This piece holds a model aircraft's landing-gear strut and swings it down through 90°. Datum: pivot centre, leg up; X toward the leg, Z up, mm.
- Pivot pin Ø5.96 across, between thrust faces 12.4 apart.
- Cross pin Ø5.14 with a Ø6.4 × 4 hub at mid-width. It drives and locks the piece from 9.8 to 13.5 out, on a line 45° between −X and +Z.
- An M3 screw runs through that hub and passes the pivot at 7.5 or more.
- Strut pin Ø5 × 10 with two side flats, along X at Z−4.1. It is released by hand with the leg down; the frame's underside is 8.6 below the pivot.
- Fixed Ø5 spacers to clear throughout the swing: X−10.8 Z−3.1; X±13.3 Z14.1.
- Landing: 177 N along the strut with 60 N across it, 150 beyond its shoulder.
- 1,500 a year.

The locked leg puts about 10.6 N·m on the cross pin at 13.5 mm: 785 N, shared by two arms. Walls have to be thin here, so I mill it from 7075-T6 and anodise it.

It is 12.3 mm wide for 0.1 mm of end play. A 4.4 mm fork gap passes the screw and takes the hub, leaving arms 3.95 mm thick. Their 5.2 mm slots are open at the tip, so the arms slide over the pin at assembly. Each prong is 4.6 mm wide and sees 393 × 3.9 / 13.9 = 110 MPa. Round the pivot the metal stays solid to 5.3 mm, inside the screw's path.

The strut socket is reamed 5 H8, 10.5 mm deep. Below it is a 1.5 mm wall, and with the leg down that face passes the lower spacer by 0.2 mm, so it can't grow. Two M3 set screws at X 10.8 bear on the flats and come clear below the frame.

The model, in build123d:

```python
"""Trunnion. Origin: the middle of the pivot."""

import math
from build123d import *

WIDTH = 18.8
EDGE = 0.2  # edge break
LEAD_IN = 0.3
PLATE_T = 3
GAP = WIDTH - 2 * PLATE_T
SWING = 90
CAM_R = 9.8
SLOT_W = 5.2
PIVOT_D = 6
END_PLAY = 0.1
BUSH_PROUD = 0.2
TRUNNION_W = GAP - 2 * BUSH_PROUD - END_PLAY
ARM_L, ARM_W, ARM_R, MOUTH_R, FORK_GAP = 14.9, 14.4, 3.5, 0.5, 4.4
BLOCK_TOP, ARM_ROOT_R = 5.3, 2.2
BLOCK_L, BLOCK_BOTTOM, BLOCK_CHAMFER, HEEL_R, TOE_R = 14.5, 8.1, 2.3, 6, 1
STRUT_D, STRUT_DEPTH, STRUT_Z = 5, 10.5, -4.1  # H8 socket for a 5 mm strut pin
STRUT_DRILL_D, STRUT_DRILL_DEPTH = 4.8, 12.5  # to the point of the drill
GRUB_D = 3
GRUB_X = 10.8


def corners(sketch, *points):
    """The sketch's vertices nearest to the points."""
    return [sketch.vertices().sort_by_distance((*point, 0))[0] for point in points]


def turned(profile):
    """Half section of a round piece from (diameter, z) pairs, to revolve about z."""
    with BuildSketch(Plane.XZ) as section:
        Polygon(*[(d / 2, z) for d, z in profile], align=None)
    return section.sketch


def on_arm(along, across):
    """A point of the trunnion's arm, which leans forward by half the swing."""
    point = Vector(across, along).rotate(Axis.Z, SWING / 2)
    return point.X, point.Y


def trunnion_outline():
    lean = math.radians(SWING / 2)
    root = on_arm((BLOCK_TOP - ARM_W / 2 * math.sin(lean)) / math.cos(lean), ARM_W / 2)
    heel = on_arm((ARM_W / 2 * math.sin(lean) - BLOCK_BOTTOM) / math.cos(lean), -ARM_W / 2)
    tips, toe = [on_arm(ARM_L, side * ARM_W / 2) for side in (1, -1)], (BLOCK_L, -BLOCK_BOTTOM)
    with BuildSketch() as outline:
        Polygon(heel, toe, (BLOCK_L, BLOCK_TOP - BLOCK_CHAMFER), (BLOCK_L - BLOCK_CHAMFER, BLOCK_TOP), root, *tips, align=None)
        fillet(corners(outline, *tips), ARM_R)
        fillet(corners(outline, root), ARM_ROOT_R)
        fillet(corners(outline, heel), HEEL_R)
        fillet(corners(outline, toe), TOE_R)
        with Locations(on_arm(ARM_L, 0)):
            SlotCenterToCenter(2 * (ARM_L - CAM_R + EDGE), SLOT_W, rotation=90 + SWING / 2, mode=Mode.SUBTRACT)
        fillet(corners(outline, on_arm(ARM_L, SLOT_W / 2), on_arm(ARM_L, -SLOT_W / 2)), MOUTH_R)
    return outline.sketch


with BuildPart() as trunnion:
    extrude(Plane.XZ * trunnion_outline(), amount=TRUNNION_W / 2, both=True)
    with BuildSketch(Plane.XZ) as fork:  # the lead screw passes between the arms
        Rectangle(3 * ARM_L, 3 * ARM_L)
        with Locations((-BLOCK_TOP, BLOCK_TOP)):
            Rectangle(2 * ARM_L, 2 * ARM_L, align=(Align.MIN, Align.MAX), mode=Mode.SUBTRACT)
        fillet(corners(fork, (-BLOCK_TOP, BLOCK_TOP)), BLOCK_TOP)
    extrude(amount=FORK_GAP / 2, both=True, mode=Mode.SUBTRACT)
    with Locations(Plane.XZ.offset(TRUNNION_W / 2), Plane.XZ.offset(-TRUNNION_W / 2) * Rot(180, 0, 0)):
        CounterSinkHole(PIVOT_D / 2, PIVOT_D / 2 + LEAD_IN, TRUNNION_W, counter_sink_angle=90)
    with Locations(Plane.XZ), Locations((GRUB_X, STRUT_Z)):
        Cylinder(GRUB_D / 2, TRUNNION_W, mode=Mode.SUBTRACT)
    with Locations(Plane.YZ.offset(BLOCK_L)), Locations((0, STRUT_Z)):
        CounterSinkHole(STRUT_D / 2, STRUT_D / 2 + LEAD_IN, STRUT_DEPTH, counter_sink_angle=90)
    socket = Plane((BLOCK_L, 0, STRUT_Z), z_dir=(-1, 0, 0))
    drilled = turned([(0, 0), (STRUT_DRILL_D, 0), (STRUT_DRILL_D, STRUT_DRILL_DEPTH - 0.3 * STRUT_DRILL_D), (0, STRUT_DRILL_DEPTH)])
    revolve(socket * drilled, Axis(socket.origin, socket.z_dir), mode=Mode.SUBTRACT)

result = trunnion.part
```
